Behind each thigh of an exoskeleton's wearer lies a rolled aluminium shell, 4 mm thick, that needs a lining. Datum: the shell's middle line, and the height of its side rivets.

The shell reaches 89 mm round the leg to each side, measured, like the rivets' place, along its outer face; on the inside both are 3 mm shorter. At the back it spans heights 10 to 73 mm; its side ears go down to -11. The inside is flat for 32 mm at the back, then bends 45 degrees each way at 56 mm radius. Two M5 button heads, 9.5 mm across and 2.8 mm high, sit inside at height 57, 10 mm either side of the middle; they must stay reachable with a key. One rivet head, 9 mm across and 3 mm high, lies 76 mm out on each side.

The leg presses with up to 350 N, often on skin without feeling. It is wiped between patients. Yearly need: 120.

Skin without feeling cannot warn of a hard edge, so the lining must cover more than the shell's face. I let it follow the shell's outline and stand 6 mm past it all round, where the metal edge would otherwise touch the leg.

The material is closed-cell foam faced with wipe-clean fabric, 8 mm thick, laser-cut flat and glued in; it takes the bend without forming. The shell has roughly 10,000 mm², but its bent sides meet the rearward push at a slant: seen from the front, the foam that it backs measures about 7,400 mm² without the slot and the two rivet holes, and there the 350 N comes to about 47 kPa. Skin bears that as a brief peak only; about 4 kPa, if held, already closes its finest vessels. So the skin under the lining must be looked at after every session. Under unbroken foam, the 3 mm rivet heads would squeeze it from 8 to 5 mm before the leg even loads it, and make two hard spots on skin that cannot warn of them. So I put a 12 mm hole over each rivet. It leaves 1.5 mm round the 9 mm head, which lies 5 mm below the surface.

The screws need access as well. One slot, 30 x 10 mm, frees both heads for a key, and they lie 5 mm below the surface.

CAD program (CadQuery, mm):

```python
"""Thigh cuff liner."""

from math import sin, tan
import cadquery as cq

CUFF_X = 183
RING = [(76, 41, 60), (31, 86, 30), (-42, 86, 70)]  # corners round the leg: to the rear of its axis, to the side, radius
SHELL = [(48, 73, 36), (89, 16, 16), (89, -11, 10), (68, -11, 12), (46, 10, 40)]  # from the middle of the rear, height, radius
WING_RIVET = 38  # from the ring's first corner
THIGH_CUFF_X = 126
CUFF_T = 4  # the thigh strap pulls on ears far below the shell's two screws
LINER_T = 8
LINER_EDGE = 6
RIVET_ROOM = 12  # hole over each rivet head, which is 9 across
CUFF_BOLTS = [(y, CUFF_X - THIGH_CUFF_X) for y in (-10, 10)]


def bends(corners):
    """Start, middle and end of the arc at each corner between the first and the last."""
    arcs = []
    for before, (x, y, r), after in zip(corners, corners[1:], corners[2:]):
        corner = cq.Vector(x, y)
        back = (cq.Vector(*before[:2]) - corner).normalized()
        on = (cq.Vector(*after[:2]) - corner).normalized()
        half = back.getAngle(on) / 2
        points = (
            corner + back * (r / tan(half)),
            corner + (back + on).normalized() * (r / sin(half) - r),
            corner + on * (r / tan(half)),
        )
        arcs.append([(p.x, p.y) for p in points])
    return arcs


def course(run):
    line = cq.Workplane("XY").moveTo(*run[0][:2])
    for start, middle, end in bends(run):
        line = line.lineTo(*start).threePointArc(middle, end)
    return line.lineTo(*run[-1][:2])


def pattern(half, grow):
    """The whole of a symmetric pattern, laid flat about x = 0."""
    points = [(-s, z, r) for s, z, r in half] + [(s, z, r) for s, z, r in half[::-1]]
    arcs = bends(points[-1:] + points + points[:1])
    flat = cq.Workplane("XY").moveTo(*arcs[-1][2])
    for start, middle, end in arcs:
        flat = flat.lineTo(*start).threePointArc(middle, end)
    return flat.close().offset2D(grow)


def draped(line, curve, out, steps=16):
    """A pattern's curve, as it lies so far outside a line."""
    up = cq.Vector(0, 0, 1)
    points = []
    for k in range(steps + 1):
        p = curve.positionAt(k / steps)
        share = 0.5 + p.x / line.Length()
        points.append(line.positionAt(share) + line.tangentAt(share).cross(up) * out + up * p.y)
    return cq.Edge.makeSpline(points, parameters=list(range(steps + 1)))


run, rear, t = [(x, -y, r) for x, y, r in RING[::-1]] + RING, RING[0][0], CUFF_T

# A sheet round the leg, cut to the pattern with square edges
height = max(abs(z) for _, z, _ in SHELL) + 20
sheet = (
    course(run).close().offset2D(-t).extrude(height, both=True)
    .cut(course(run).close().offset2D(-t - LINER_T).extrude(height, both=True))
)
line = course(run).wire().val()
knife = cq.Shell.makeShell([
    cq.Face.makeRuledSurface(draped(line, edge, -t - LINER_T - 1), draped(line, edge, -t + 1))
    for edge in pattern(SHELL, LINER_EDGE).edges().vals()
])
pieces = sheet.val().split(knife).Solids()
plain = min(pieces, key=lambda solid: solid.BoundingBox().zlen)

# a key reaches the shell's screws here
(y1, z1), (y2, z2) = CUFF_BOLTS
key_slot = (
    cq.Workplane("YZ", origin=(rear, 0, 0))
    .center((y1 + y2) / 2, (z1 + z2) / 2)
    .slot2D(y2 - y1 + 10, 10)
    .extrude(-t - LINER_T)
)

# the rivet heads stand free here
corner = cq.Vector(*RING[0][:2])
way = (cq.Vector(*RING[1][:2]) - corner).normalized()
rivet_room = (
    cq.Workplane(cq.Plane(corner + way * WING_RIVET, way, way.cross(cq.Vector(0, 0, 1))))
    .circle(RIVET_ROOM / 2)
    .extrude(t + LINER_T + 1, both=True)
)

liner = cq.Workplane(obj=plain).cut(key_slot).cut(rivet_room).cut(rivet_room.mirror("XZ"))

result = liner
```
